Along the left edge of a vehicle's deck an upright part carries two side steps. Datum is its front end, at the deck's top, on its outer face, which stands 5 mm outside the deck's edge. The deck has M8 threads 280, 500 and 720 mm back and 24 mm inward; ahead of 230 mm the dashboard's foot occupies it. The steps are 290 mm long, begin 25 and 462 mm back, and their treads lie 62 mm below the deck and reach 75 mm out. Each has two M6 screw holes 17 mm above the deck, 190 and 222 mm from its front end, and gussets that rise to 209 mm. A person of 1,000 N may stand on either edge. The driver's seat begins 298 mm above the deck. Sixty a year.

The steps hang outside the deck, so their load tries to tip this wall outward: 1,000 N × 80 mm about the deck's edge is 80 N m.

It is one blank of 4 mm S355, laser-cut and bent twice.

- **Wall:** 756 mm long and 213 mm high, so the gussets can spread a step's load over its full height.
- **Foot:** 40 mm wide, turned inward, with three M8 screws. It starts at 240 mm, behind the dashboard's foot.
- **Top edge:** turned outward by 28 mm, which keeps the long free edge from buckling.
- **Step screws:** four M6 threads are tapped in the wall. They hold the steps in place while the gussets are welded.

The weak spot is the front step, most of which lies ahead of the foot. If 150 mm of foot takes its moment, the bend sees 80 N m / 400 mm³ = 200 N/mm². That is within the steel's 355, but its give under a foot must be tested.

The part in CadQuery (millimetres):

```python
"""Side wall. x runs to the rear from the vehicle's front axle, y to the driver's right from its middle, z up from the floor.
The brief's datum lies at (510, -625, 227)."""

import cadquery as cq

RAIL_TOP = 212
DECK_THICK = 15
DECK = RAIL_TOP + DECK_THICK
SIDE_WALL_X, SIDE_WALL_Y, SIDE_WALL_TOP = (510, 1266), -625, 440
TREADS = (535, 972)

CLEARANCE = {2.5: 2.9, 3: 3.4, 4: 4.5, 5: 5.5, 6: 6.6, 8: 9, 10: 11, 12: 13.5, 16: 17.5}

SIDE_WALL_SCREWS = [(x, SIDE_WALL_Y + 24) for x in (790, 1010, 1230)]
TREAD_SCREWS = [(190, 244), (222, 244)]


def make_side_wall():
    (x0, x1), y = SIDE_WALL_X, SIDE_WALL_Y
    t = 4  # sheet thickness
    r = 4  # inner bend radius
    top = SIDE_WALL_TOP

    # Folded section: top flange to the left, foot to the right
    part = (
        cq.Workplane("YZ", origin=(x0, 0, 0))
        .moveTo(y - 28, top)
        .lineTo(y - r, top)
        .tangentArcPoint((y + t, top - t - r), relative=False)
        .lineTo(y + t, DECK + t + r)
        .tangentArcPoint((y + t + r, DECK + t), relative=False)
        .lineTo(y + 40, DECK + t)
        .lineTo(y + 40, DECK)
        .lineTo(y + t + r, DECK)
        .tangentArcPoint((y, DECK + t + r), relative=False)
        .lineTo(y, top - t - r)
        .tangentArcPoint((y - r, top - t), relative=False)
        .lineTo(y - 28, top - t)
        .close()
        .extrude(x1 - x0)
    )

    # The foot and its bend start at x = 750
    part = part.cut(
        cq.Workplane("XY", origin=(x0, y, DECK)).box(750 - x0, 40, t + r, centered=False)
    )

    # Clearance holes in the foot
    part = part.cut(
        cq.Workplane("XY", origin=(0, 0, DECK - 0.5))
        .pushPoints(SIDE_WALL_SCREWS)
        .circle(CLEARANCE[8] / 2)
        .extrude(t + 1)
    )

    # Tapped holes through the wall for the treads
    part = part.cut(
        cq.Workplane("XZ", origin=(0, y + t + 0.5, 0))
        .pushPoints([(x + u, z) for x in TREADS for u, z in TREAD_SCREWS])
        .circle(6 / 2)
        .extrude(t + 1)
    )
    return part


result = make_side_wall()
```
